This part closes the front, floor and tail of a tracked robot's hull. Forty are needed a year.

Datum: x from the centre line, y rearward from mid-length, z up from the ground, in mm.

- It joins two upright side plates, inner faces 858 apart. Their edge runs through (y, z) = (−860, 588), (−860, 392), (−707, 210), (850, 210), (905, 302), (753, 588).
- Front wall: air inlets at x ±115, z 531; lamp openings at x ±344, z 451.5, under 144 × 93 covers, each on six M4 screws.
- Also on the front wall: two grilles, screwed on from inside at (x, z) = (±9, 530) and (±221, 550); an air baffle inside, on three M4 screws at x −90, 0 and 90, z 486; light cables in 14 mm grommets at x ±240, z 527.
- Tail, 105 down its sloping face from the top edge: eight 22 mm panel parts at x −300, −200, −130, −65, 0, 100, 200, 300.
- Tail, 220 down the same face from that edge: two fans with 114 mm throats at x ±195, each on four M4 screws in a 105 mm square.
- The floor carries a 50 kg battery on rails, and two brake resistors on pressed-in M5 standoffs at x ±190, y 680 and 765. Two towing eyes, each pulled with 5 kN, sit on the lower tail beside the side plates.
- Rain and mud outside; water that gets in must drain, through rubber duckbill valves that snap into 14 mm holes.

The shell has to be watertight, and the side plates already fix its profile. I make it from one 3 mm mild steel blank, laser-cut and folded four times, so the only long seams are those along the side plates. The blank is about 2.4 m long. The inside bend radius is 3 mm, equal to the sheet.

The large openings are cut in the flat. The air inlets are 170 × 56 mm with 8 mm corners. The lamp openings are 98 × 47 mm, which leaves 23 mm of wall under each cover's border for its screws and seal. Panel holes are 22.5 mm, to pass the 22 mm parts.

Four 14 mm holes drain the floor: three in a row at y = −200, and one at y = 812 just ahead of the tail.

The towing eyes pull close to the side seams, so their 5 kN passes into the side plates without bending the middle of the sheet.

The model, in CadQuery:

```python
"""Belly."""

import math
import cadquery as cq


def polar(origin, length, angle):
    return (origin[0] + length * math.cos(math.radians(angle)), origin[1] + length * math.sin(math.radians(angle)))


def heading(a, b):
    return math.degrees(math.atan2(b[1] - a[1], b[0] - a[0]))


HULL_X, SIDE_T, SKIN = 433, 4, 3
INSIDE_X = HULL_X - SIDE_T
FRONT_Y, KNEE_Z, GLACIS, BELLY_Z, TOP_Z = -860, 392, 50, 210, 588
TAIL_TOP, TAIL_LEAN = (753, TOP_Z), 28
TAIL_TIP, TAIL_FOOT = polar(TAIL_TOP, 324, TAIL_LEAN - 90), (850, BELLY_Z)  # undercut of the tail
BELLY = [(FRONT_Y, TOP_Z), (FRONT_Y, KNEE_Z), (FRONT_Y + (KNEE_Z - BELLY_Z) / math.tan(math.radians(GLACIS)), BELLY_Z), TAIL_FOOT, TAIL_TIP, TAIL_TOP]
SMALL_GROMMET_HOLE = 14
CLINCH = {4: (7.9, 2, 5.4), 6: (11, 4, 8.7)}
COVER_BORDER = 23
COVER_SCREW_IN = 11
NOSE_COVER, NOSE_COVER_AT = (144, 93), (344, 451.5)
GRILLE_POSTS = [(9, 530), (221, 550)]
LIGHT_GROMMET = (240, 527)
VENT = (170, 56)
VENT_AT = (115, 531)
BAFFLE_SCREWS = [(x, 486) for x in (-90, 0, 90)]
PANEL_HOLE = 22.5
PANEL_DOWN = 105
PANEL_X = {"Aerial": -300, "Charging socket": -200, "Voltmeter": -130, "Reset button": -65, "Stop button": 0, "Power switch": 100, "Isolator": 200, "Payload gland": 300}
FAN_AT = (195, 115)
FAN_HOLE = 114
FAN_PITCH = 105
DRAINS = [(-300, -200), (0, -200), (300, -200), (0, 812)]
UNITS = {  # case, places, screw holes in its 4 mm base, terminals on top (x, y, size)
    "Motor driver": ((140, 190, 62), [(90, 425), (-90, 425)], [(x, y) for x in (-55, 55) for y in (-104, 104)],
                     {"plus": (-40, -80, 16), "minus": (0, -80, 16), "enable": (24, -80, 10), "bus": (45, -80, 12),
                      "U": (-50, 80, 16), "V": (-20, 80, 16), "W": (10, 80, 16), "encoder": (48, 80, 14)}),
    "Fuse": ((90, 40, 40), [(125, 72)], [(-54, 0), (54, 0)], {"in": (-30, 0, 18), "out": (30, 0, 18)}),
    "Charge fuse": ((24, 56, 22), [(226, 125)], [(0, -37), (0, 37)], {"in": (0, -16, 10), "out": (0, 16, 10)}),
    "Fuse block": ((40, 70, 32), [(45, 190)], [(0, -44), (0, 44)], {"feed": (10, 0, 14), "converter": (-10, -22, 7), "precharge": (-10, 0, 7), "voltmeter": (-10, 22, 7)}),
    "Contactor": ((66, 66, 72), [(125, 170)], [(-42, 0), (42, 0)], {"in": (0, -17, 18), "out": (0, 17, 18), "coil": (-22, 0, 9), "feedback": (22, 0, 9)}),
    "Safety relay": ((23, 100, 95), [(-172, 179)], [(0, -59), (0, 59)],
                     {name: (0, 16 * k - 40, 9) for k, name in enumerate(("feedback", "board", "stop", "reset", "left", "right"))}),
    "Brake chopper": ((64, 130, 55), [(202, 425)], [(x, y) for x in (-26, 26) for y in (-74, 74)], {"plus": (16, -50, 16), "minus": (-16, -50, 16), "warning": (0, 0, 9), "first": (-16, 50, 16), "second": (16, 50, 16)}),
    "Brake resistor": ((360, 60, 30), [(0, 680), (0, 765)], [(-190, 0), (190, 0)], {"lead": (165, 0, 14)}),
    "Precharge resistor": ((50, 16, 16), [(70, 114)], [(-34, 0), (34, 0)], {"in": (-18, 0, 6), "out": (18, 0, 6)}),
    "Converter": ((100, 64, 35), [(-100, 80)], [(-59, 0), (59, 0)], {"plus": (36, -18, 9), "minus": (12, -18, 9), "enable": (-12, -18, 9), "out": (-36, -18, 12), "fans": (36, 14, 12)}),
    "Receiver": ((46, 28, 16), [(2, 72)], [(0, -23), (0, 23)], {"aerial": (14, 0, 7), "out": (-12, 0, 9)})}
FLOOR_STANDOFF = (7.1, 5, 12)


def bent_section(path, t):
    """Section of a sheet that lies to the left of path, bent with an inner radius of t."""
    turns = [(heading(b, c) - heading(a, b) + 180) % 360 - 180 for a, b, c in zip(path, path[1:], path[2:])]
    ways = [heading(path[0], path[1])] + [heading(a, b) + turn / 2 for a, b, turn in zip(path, path[1:], turns)] + [heading(path[-2], path[-1])]
    other = [polar(p, t / math.cos(math.radians(turn / 2)), way + 90) for p, way, turn in zip(path, ways, [0, *turns, 0])]
    section = cq.Sketch().polygon([*path, *other[::-1], path[0]])
    for p, q, turn in zip(path[1:], other[1:], turns):
        section = section.reset().vertices(cq.selectors.NearestToPointSelector((*p, 0))).fillet(2 * t if turn > 0 else t)
        section = section.reset().vertices(cq.selectors.NearestToPointSelector((*q, 0))).fillet(t if turn > 0 else 2 * t)
    return section.reset()


def circles(plane, points, d, depth):
    return cq.Workplane(plane).pushPoints(points).circle(d / 2).extrude(depth)


FRONT_WALL = cq.Plane(origin=(0, FRONT_Y, 0), xDir=(1, 0, 0), normal=(0, -1, 0))
TAIL_FACE = cq.Plane(origin=(0, *polar(TAIL_TOP, PANEL_DOWN, TAIL_LEAN - 90)), xDir=(1, 0, 0), normal=(0, *polar((0, 0), 1, TAIL_LEAN)))
FLOOR = cq.Plane(origin=(0, 0, BELLY_Z), xDir=(1, 0, 0), normal=(0, 0, 1))


def front_openings(points, width, height):
    return cq.Workplane(FRONT_WALL).pushPoints(points).rect(width, height).extrude(-SKIN).edges("|Y").fillet(8)


def cover_screws(size, at=(0, 0)):
    return [(at[0] + i * (size[0] / 2 - COVER_SCREW_IN), at[1] + j * (size[1] / 2 - COVER_SCREW_IN)) for i in (-1, 0, 1) for j in (-1, 1)]


def both_sides(points):
    return [(s * x, z) for s in (1, -1) for x, z in points]


FRONT_NUTS = both_sides(cover_screws(NOSE_COVER, NOSE_COVER_AT)) + BAFFLE_SCREWS
FAN_SCREWS = both_sides([(FAN_PITCH / 2, s * FAN_PITCH / 2) for s in (1, -1)])


def unit_screws(names):
    return [(x + a, y + b) for name in names for x, y in UNITS[name][1] for a, b in UNITS[name][2]]


belly = cq.Workplane("YZ").placeSketch(bent_section(BELLY, SKIN)).extrude(INSIDE_X, both=True)

belly = (
    belly
    .cut(front_openings(both_sides([VENT_AT]), *VENT))
    # openings for optional lamps
    .cut(front_openings(both_sides([NOSE_COVER_AT]), NOSE_COVER[0] - 2 * COVER_BORDER, NOSE_COVER[1] - 2 * COVER_BORDER))
    .cut(circles(FRONT_WALL, FRONT_NUTS, CLINCH[4][2], -SKIN))
    .cut(circles(FRONT_WALL, both_sides(GRILLE_POSTS), 4.8, -SKIN))
    .cut(circles(FRONT_WALL, both_sides([LIGHT_GROMMET]), SMALL_GROMMET_HOLE, -SKIN))
)

fans = both_sides([FAN_AT])
belly = (
    belly
    .cut(circles(TAIL_FACE, [(x, 0) for x in PANEL_X.values()], PANEL_HOLE, -SKIN))
    .cut(circles(TAIL_FACE, fans, FAN_HOLE, -SKIN))
    .cut(circles(TAIL_FACE, [(x + a, y + b) for x, y in fans for a, b in FAN_SCREWS], 4.5, -SKIN))
)

belly = (
    belly
    .cut(circles(FLOOR, DRAINS, SMALL_GROMMET_HOLE, SKIN))
    .cut(circles(FLOOR, unit_screws(["Brake resistor"]), FLOOR_STANDOFF[0], SKIN))
)

result = belly
```
